We need the link for a small robot's track: 18 to a loop, two loops a robot, 36,000 a year.

Links hinge on steel pins 1.6 mm across and 30 mm long. Fitted, the pins stand 25 mm apart. There is no spring tensioner, so the links must hold the loop taut themselves, with about 7 N in each run. A stalled motor raises one run to 14 N.

The wheels are 8 mm wide and 57.7 mm over their 82 teeth. The tooth gaps are 1.6 mm deep, and each link spans ten teeth. Round the wheel, neighbouring links fold by 44 degrees. The track must not climb off sideways when the robot turns on the spot. On the inner side, screw heads stand 3.8 mm from the wheel's face and reach up to 20 mm above the axles.

It must grip smooth floors and carpet, and pupils must be able to replace one link.

Silicone gives grip and also does the tensioner's job. The link is moulded at 24.3 mm pitch and stretched to 25 mm. In 85 Shore A it yields about 10 N/mm, so 0.7 mm gives the 7 N.

One end is a fork with a 14 mm gap, the other a 13.4 mm tongue. The fork's 1.3 mm bore grips the pin and the tongue's 1.9 mm bore turns on it, so one pin frees a joint.

Seven ribs, up to 1.2 mm high, mesh with the teeth. Their bed has the rim's curve, so the pull can't bend the link flat against the wheel and change its span of ten teeth. Four lugs, 6.5 mm high, run 0.4 mm clear of the wheel's faces and guide the track.

Outside are two tread bars with a groove between them, and two 4.2 mm holes. A two-part mould forms the link, with a slide on each side for the hinge bores.

CAD program (CadQuery, mm):

```python
"""Track link."""

import math
import cadquery as cq

LINK_PITCH, LINK_STRETCH = 25, 0.7  # as fitted; moulded that much shorter in 85 Shore A, 10 N/mm a link, so the track pulls 7 N
LINK_SPAN = LINK_PITCH - LINK_STRETCH
LINK_W = 30
LINK_INNER, LINK_WEB, LINK_TREAD, LINK_KNUCKLE = -2.1, 0.2, 3.2, 2.6  # faces, from the line of the pins outward
KNUCKLE_END, KNUCKLE_R, SHOULDER = 2.7, 2, 3.2  # from the pin
GROOVE_FLOOR, GROOVE_TOP, BEVEL_W, BEVEL_H = 8.2, 11, 1.2, 1.8
TONGUE_W, FORK_GAP = 13.4, 14
LINK_HOLE, LINK_HOLE_PITCH = 4.2, 16
LUG_X, LUG_Y, LUG_H = 6.6, 5.6, 6.5
LUG_FOOT, LUG_TIP, LUG_LEAN, LUG_ROUND = (4.4, 6.4), (2.2, 2), 0.8, 0.6
RIBS, RIB_H, RIB_FOOT, RIB_TIP, RIB_L = 7, 1.2, 1.35, 0.6, 8
PIN_D = 1.6
FORK_BORE, TONGUE_BORE, BORE_LEAD = 1.3, 1.9, 0.3  # the fork grips the pin, the tongue turns on it
TEETH = 82
MODULE = 0.7
TOOTH_PITCH, TOOTH_ANGLE = math.pi * MODULE, 360 / TEETH
LINK_ANGLE = 10 * TOOTH_ANGLE  # a link spans ten teeth
PIN_R = LINK_PITCH / 2 / math.sin(math.radians(LINK_ANGLE / 2))
LINK_R = PIN_R * math.cos(math.radians(LINK_ANGLE / 2))  # from the axle to the middle of a link
PITCH = 2.54


def row(count, pitch=PITCH):
    """Places at even steps, about zero."""
    return [(k - (count - 1) / 2) * pitch for k in range(count)]


def link_blank():
    """The link without its pin holes: fork at -y, tongue at +y, tread up."""
    end, shoulder = LINK_SPAN / 2 + KNUCKLE_END, LINK_SPAN / 2 - SHOULDER
    link = (
        cq.Workplane("YZ")
        .polyline([(-end, LINK_INNER), (end, LINK_INNER), (end, LINK_KNUCKLE), (shoulder, LINK_KNUCKLE), (shoulder, LINK_TREAD),
                   (GROOVE_TOP / 2, LINK_TREAD), (GROOVE_FLOOR / 2, LINK_WEB), (-GROOVE_FLOOR / 2, LINK_WEB),
                   (-GROOVE_TOP / 2, LINK_TREAD), (-shoulder, LINK_TREAD), (-end, LINK_KNUCKLE)])
        .close()
        .extrude(LINK_W / 2, both=True)
        .edges("|X").edges("<Y or >Y").fillet(KNUCKLE_R)
    )
    # the tread bars are bevelled at both edges of the track
    for way in (-1, 1):
        link = link.cut(
            cq.Workplane("XZ")
            .polyline([(way * LINK_W / 2, LINK_TREAD - BEVEL_H), (way * LINK_W / 2, LINK_TREAD),
                       (way * (LINK_W / 2 - BEVEL_W), LINK_TREAD)])
            .close()
            .extrude(LINK_PITCH, both=True)
        )
    link = link.cut(
        cq.Workplane(origin=(0, -shoulder - LINK_PITCH, 0))
        .box(FORK_GAP, LINK_PITCH, LINK_PITCH, centered=(True, False, True))
    )
    for way in (-1, 1):
        link = link.cut(
            cq.Workplane(origin=(way * (TONGUE_W + LINK_W) / 2, shoulder, 0))
            .box(LINK_W, LINK_PITCH, LINK_PITCH, centered=(True, False, True))
        )
    # guide lugs, on both sides of the wheel
    for x in (-LUG_X, LUG_X):
        for y in (-LUG_Y, LUG_Y):
            link = link.union(
                cq.Workplane(origin=(x, y, LINK_INNER))
                .rect(*LUG_FOOT)
                .workplane(offset=-LUG_H)
                .center(-math.copysign(LUG_LEAN, x), 0)
                .rect(*LUG_TIP)
                .loft()
            )
    link = link.edges("<Z").fillet(LUG_ROUND)
    # Ribs mesh with the wheel's teeth. Their bed has the rim's curve, so that the pull can't bend the link and it keeps its ten teeth
    rim = cq.Workplane("YZ").center(0, -LINK_R).circle(LINK_R + LINK_INNER).extrude(RIB_L, both=True)
    bed = cq.Workplane(origin=(0, 0, LINK_INNER)).box(RIB_L, 2 * shoulder, 2 * RIB_H).cut(rim)
    for y in row(RIBS, TOOTH_PITCH):
        # the rib's root reaches into the link
        bed = bed.union(
            cq.Workplane("YZ", origin=(0, y, LINK_INNER))
            .polyline([(-RIB_FOOT / 2, RIB_H), (-RIB_FOOT / 2, 0), (-RIB_TIP / 2, -RIB_H),
                       (RIB_TIP / 2, -RIB_H), (RIB_FOOT / 2, 0), (RIB_FOOT / 2, RIB_H)])
            .close()
            .extrude(RIB_L / 2, both=True)
        )
    link = link.union(bed)
    holes = (
        cq.Workplane()
        .pushPoints([(x, 0) for x in row(2, LINK_HOLE_PITCH)])
        .circle(LINK_HOLE / 2)
        .extrude(LINK_PITCH, both=True)
    )
    return link.cut(holes)


LINK_BORES = [(-LINK_SPAN / 2, FORK_BORE, LINK_W), (LINK_SPAN / 2 - (TONGUE_BORE - PIN_D) / 2, TONGUE_BORE, TONGUE_W)]  # y, bore, width

link = link_blank()
for y, bore, width in LINK_BORES:
    for way in (-1, 1):
        side = cq.Workplane(cq.Plane(origin=(way * width / 2, y, 0), xDir=(0, 1, 0), normal=(way, 0, 0)))
        link = link.copyWorkplane(side).cskHole(bore, bore + 2 * BORE_LEAD, 90, depth=width / 2 + 1)

result = link
```
